- Needed: 3,000 a year, one for each oil-sealed vacuum pump. The part leads the pump's exhaust from the housing into a hose or mist filter.
- Heights count from the housing's flat top. A 28 mm H7 socket, 6 mm deep, opens there above a 22 mm duct. Round its mouth a 28 × 2 mm O-ring lies in a recess 33.4 mm wide and 1.5 mm deep.
- A sideways clamp with a 28.7 mm slot presses down at 3.5 mm height, inside a 37 mm pocket, with about 1.5 kN. Its top is at 9.2 mm beside the slot, and rises to 10.7 mm at 27 mm from the port's axis.
- The hose side is ISO-KF DN 25, facing up: 40 mm outside, recess 26.2 × 2.5 mm, rim 3 mm, back 15°, tube 28 mm. Its clamping ring, up to 54 mm wide, needs 9 mm below the face.
- The face may stand up to 44 mm high.
- It passes up to 9.4 m³/h of air with oil mist, at up to 90 °C. A clogged filter can raise the pressure to 0.4 bar above the room.

A clogged filter puts 0.4 bar under this port. On the 33.4 mm recess that lifts it with 0.04 N/mm² × 876 mm² = 35 N, far below the clamp's 1.5 kN. The design therefore turns on seating and room.

It is turned from 6061-T6 bar in two chuckings and anodised black.

- The 36 mm collar is 3.5 mm thick. It covers the O-ring's recess and lands on the housing outside it, which fixes the ring's squeeze at 25%.
- The 27.9 mm spigot centres the port. It is 5.4 mm long in a 6 mm socket, so it can't touch the floor before the collar seats.
- The flange's 28 mm tube also suits the clamp's 28.7 mm slot, so one plain diameter runs from collar to flange.
- The face stands at 20 mm. That leaves at least 9.3 mm above the clamp for the hose's clamping ring.
- The bore keeps the duct's 22 mm and leaves a 3 mm wall. At 2.6 l/s through 380 mm² the gas moves at only 7 m/s.

The part in FreeCAD (millimetres):

```python
"""Exhaust port."""

from math import radians, tan

import FreeCAD as App
import Part
from FreeCAD import Vector

SOCKET_D = 28
SOCKET_L = 6
KF25 = (40, 26.2, 28, 20)
COLLAR_D, COLLAR_H, NECK_D = 36, 3.5, 28
PORT_BORE = 22
STRAINER_T = 0.5


def turned(points):
    """A solid about z from (radius, z) points."""
    corners = [Vector(r, 0, z) for r, z in points]
    face = Part.Face(Part.makePolygon(corners + corners[:1]))
    return face.revolve(Vector(0, 0, 0), Vector(0, 0, 1), 360)


def port_outside(outside, tube, high):
    """From the spigot to the flange face: rim 3, back at 15 degrees."""
    spigot = SOCKET_D / 2 - 0.05
    foot = STRAINER_T + 0.1 - SOCKET_L
    back = high - 3 - (outside - tube) / 2 * tan(radians(15))
    return [(spigot - 0.5, foot), (spigot, foot + 0.5), (spigot, 0),
            (COLLAR_D / 2, 0), (COLLAR_D / 2, COLLAR_H), (NECK_D / 2, COLLAR_H),
            (tube / 2, back), (outside / 2, high - 3), (outside / 2, high)]


outside, recess, tube, high = KF25
profile = port_outside(outside, tube, high)

result = turned([(PORT_BORE / 2, profile[0][1]), *profile,
                 (recess / 2, high), (recess / 2, high - 2.5), (PORT_BORE / 2, high - 2.5)])
Part.show(result)
```
